We need the intermediate shaft of a hoist gearbox, running at about 290 rpm in oil with 150 N·m. From the mounting face, a 6205 bearing (25 x 52 x 15 mm) supports it at 115 to 130 mm and a 6204 (20 x 47 x 14 mm) at 222 to 236 mm. In between it drives a gear of module 2.5 with 55 teeth and -0.3 profile shift, at 136 to 174 mm on an 85 mm centre distance, and is itself driven by a gear whose hub fills 178 to 210 mm and has 23 internal spline teeth of module 1, with a pressure angle of 20 degrees.

Both gears mesh between the bearings, so the driving gear's hub has to slide on from the 6204's end, and the shaft gets thinner that way: 27.5 mm, then the spline at 25 mm over its tips, then a 20 mm journal. The 6205 goes on from the other end.

An 85 mm centre distance leaves 13 teeth at module 2.5, shifted by +0.3 against undercutting. They carry 150 N·m / 16.25 mm = 9.2 kN and are cut into the shaft itself, because the root circle is only 27.75 mm. The 27.5 mm length on the spline's side gives the hob a free run-out and the driving gear's hub its shoulder. For the 6205 that diameter would be too low: after a 0.5 mm chamfer the shoulder would end at 26.5 mm, inside the bearing's own 1 mm corner, where about 30 mm is needed. So the blank is turned to 32 mm over the 5 mm between the bearing and the full teeth, and the hob cuts on through it and runs out over the journal. The 13 tooth stumps left there bear on the inner ring over more than half of its round.

A spline carries the torque round the whole shaft, where a keyseat would cut deep into one this thin. Its neck, 20.3 mm, sees about 90 MPa in torsion. The pinion's load bends it too: 9.2 kN / cos 20° = 9.8 kN on the teeth puts 3.0 kN on the 6204, 51 mm from the neck's shoulder, and that alone makes 150 N·m and about 185 MPa, reversing with every turn. Together they come to about 240 MPa, against a yield of about 600 MPa in the steel's core. But the neck's 1 mm corner nearly doubles the bending stress, which leaves little to spare in fatigue, so that corner must be turned smooth. A circlip groove at 210 mm keeps the hub in place. The steel is 16MnCr5, turned, hobbed, case-hardened at the teeth, and ground on the journals. The spline's hob may be 32 mm across at most: a usual one of 50 mm would cut into the pinion's teeth, which end 15 mm from where the spline's begin.

The part in FreeCAD (millimetres):

```python
"""Second pinion."""

from math import acos, atan2, cos, hypot, pi, radians, sin, tan

import FreeCAD as App
import Part
from FreeCAD import Vector

PRESS = 0.012
LEAD_IN = 0.5
PINION_2 = (2.5, 13, 0.3)
BACKLASH = 0.08  # of a module, taken off each tooth
GEAR_1_SPLINE = (1, 23, 0)
NECK_L, NECK_R = {1: 13, 1.5: 18}, 1  # by module: the hob runs out in a neck
JOINT_2 = 130
SECOND_BEARING = (25, 52, 15)
COVER_BEARING = (20, 47, 14)
GEAR_2_AT = 136
GEAR_2_W = 38
GEAR_1_AT = 186
GEAR_1_W = 24
GEAR_1_BOSS = (40, 8)
COVER_BEARING_AT = 222
CIRCLIP = {22: (21, 1.2, 1.3), 25: (23.9, 1.2, 1.3), 30: (28.6, 1.5, 1.6), 34: (32.3, 1.5, 1.6), 60: (57, 2, 2.15), 72: (75, 2.5, 2.65)}  # DIN 471, 472: groove, clip, width
AXIS = (Vector(0, 0, 0), Vector(0, 0, 1), 360)


def steps(start, *lengths):
    """Corners (diameter, station) of a row of cylinders, each given as (diameter, station of its end)."""
    corners = []
    for d, end in lengths:
        corners += [(d, start), (d, end)]
        start = end
    return corners


def half_section(outside, edge=LEAD_IN):
    """Half section of a round piece from its corners (diameter, station), with every square outer edge chamfered."""
    corners = [Vector(d / 2, 0, z) for d, z in [*outside, (0, outside[-1][1]), (0, outside[0][1])]]
    points = []
    for before, p, after in zip(corners[-1:] + corners, corners, corners[1:] + corners[:1]):
        shortest = min((p - before).Length, (after - p).Length)
        a, b = (p - before).normalize(), (after - p).normalize()
        square = p.x > 0 and a.cross(b).y < -0.97
        points += [p - a * edge, p + b * edge] if square and shortest > 1.9 * edge else [p]
    return Part.Face(Part.makePolygon(points + points[:1]))


def ring(inner, outer, start, end):
    base, high = Vector(0, 0, start), end - start
    return Part.makeCylinder(outer / 2, high, base).cut(Part.makeCylinder(inner / 2, high, base))


def circlip_groove(d, face, way=1):
    """The groove for a circlip that bears on the face at that station and lies to one side of it."""
    root, _, width = CIRCLIP[d]
    return ring(*sorted((root, 2 * d - root)), *sorted((face, face + way * width)))


def tip_d(gear):
    return gear[0] * (gear[1] + 2 + 2 * gear[2])


def root_d(gear):
    return gear[0] * (gear[1] - 2.5 + 2 * gear[2])


def tooth_outline(gear, backlash=BACKLASH):
    """Involute teeth of 20 degrees with the root that a hob leaves; one tooth lies on +x."""
    module, count, shift = gear
    a, r, nose = radians(20), module * count / 2, 0.25 * module
    base, sunk = r * cos(a), (1.25 - shift) * module - nose
    land = module * (pi / 4 + backlash / 2 - 1.25 * tan(a)) - nose * tan(pi / 4 - a / 2)

    def root(slant):
        x, y = sunk * tan(slant) + nose * sin(slant), r - sunk - nose * cos(slant)
        return hypot(x, y), pi / count - atan2(x, y) + (sunk * tan(slant) - land) / r

    def flank(radius):
        roll = acos(min(base / radius, 1))
        return radius, module * (pi / 2 + 2 * shift * tan(a) - backlash) / (2 * r) + tan(a) - a - tan(roll) + roll

    fillet_points = [root(radians(s)) for s in (0, 42, 70)]
    low, tip, pieces = fillet_points[-1][0], tip_d(gear) / 2, 2 if count < 20 else 1
    side = fillet_points + [flank(low + (tip - low) * (k / (2 * pieces)) ** 1.3) for k in range(1, 2 * pieces + 1)]
    tooth = [(q, -t) for q, t in side] + [(tip, 0)] + side[::-1] + [(root_d(gear) / 2, pi / count)]
    points = [Vector(q * cos(t + 2 * pi * k / count), q * sin(t + 2 * pi * k / count), 0) for k in range(count) for q, t in tooth]
    arcs = [Part.Arc(points[k], points[k + 1], points[(k + 2) % len(points)]).toShape() for k in range(0, len(points), 2)]
    return Part.Wire(arcs)


def teeth(gear, start, end):
    flat = Part.Face(tooth_outline(gear)).translated(Vector(0, 0, start))
    return flat.extrude(Vector(0, 0, end - start))


def neck_d(spline):
    return root_d(spline) - 0.2


def neck(spline, shoulder):
    """The space around the neck above a shoulder, with the neck's round corners."""
    low, high = shoulder, shoulder + NECK_L[spline[0]]
    inner, outer = neck_d(spline) / 2, tip_d(spline)
    middle = NECK_R * (1 - cos(pi / 4))
    a, b = Vector(inner + NECK_R, 0, low), Vector(outer, 0, low)
    c, d = Vector(outer, 0, high), Vector(inner + NECK_R, 0, high)
    e, f = Vector(inner, 0, high - NECK_R), Vector(inner, 0, low + NECK_R)
    outline = Part.Wire([
        Part.LineSegment(a, b).toShape(),
        Part.LineSegment(b, c).toShape(),
        Part.LineSegment(c, d).toShape(),
        Part.Arc(d, Vector(inner + middle, 0, high - middle), e).toShape(),
        Part.LineSegment(e, f).toShape(),
        Part.Arc(f, Vector(inner + middle, 0, low + middle), a).toShape(),
    ])
    return Part.Face(outline).revolve(*AXIS)


def spline_teeth(shaft, spline, shoulder, end):
    """Teeth on a shaft of the neck's diameter, and the neck's round corners."""
    shaft = shaft.fuse(teeth(spline, shoulder + NECK_L[spline[0]] - NECK_R, end)).removeSplitter()
    shaft = shaft.fuse(Part.makeCylinder(tip_d(spline) / 2, NECK_R, Vector(0, 0, shoulder))).removeSplitter()
    return shaft.cut(neck(spline, shoulder)).removeSplitter()


GEAR_1_SEAT = (GEAR_1_AT - GEAR_1_BOSS[1], COVER_BEARING_AT)

bore, _, width = SECOND_BEARING
part = half_section(steps(
    JOINT_2 - width,
    (bore + PRESS, JOINT_2),
    (27.5, GEAR_1_SEAT[0]),
    (neck_d(GEAR_1_SPLINE), GEAR_1_SEAT[1]),
    (COVER_BEARING[0] + PRESS, COVER_BEARING_AT + COVER_BEARING[2]),
)).revolve(*AXIS)
part = part.fuse(teeth(PINION_2, JOINT_2, GEAR_2_AT + GEAR_2_W + 2)).removeSplitter()
part = part.cut(ring(32, tip_d(PINION_2) + 1, JOINT_2, GEAR_2_AT - 1))  # the tooth stumps left here are the 6205's shoulder
part = spline_teeth(part, GEAR_1_SPLINE, *GEAR_1_SEAT)
part = part.cut(circlip_groove(tip_d(GEAR_1_SPLINE), GEAR_1_AT + GEAR_1_W))

result = part.removeSplitter()
Part.show(result)
```
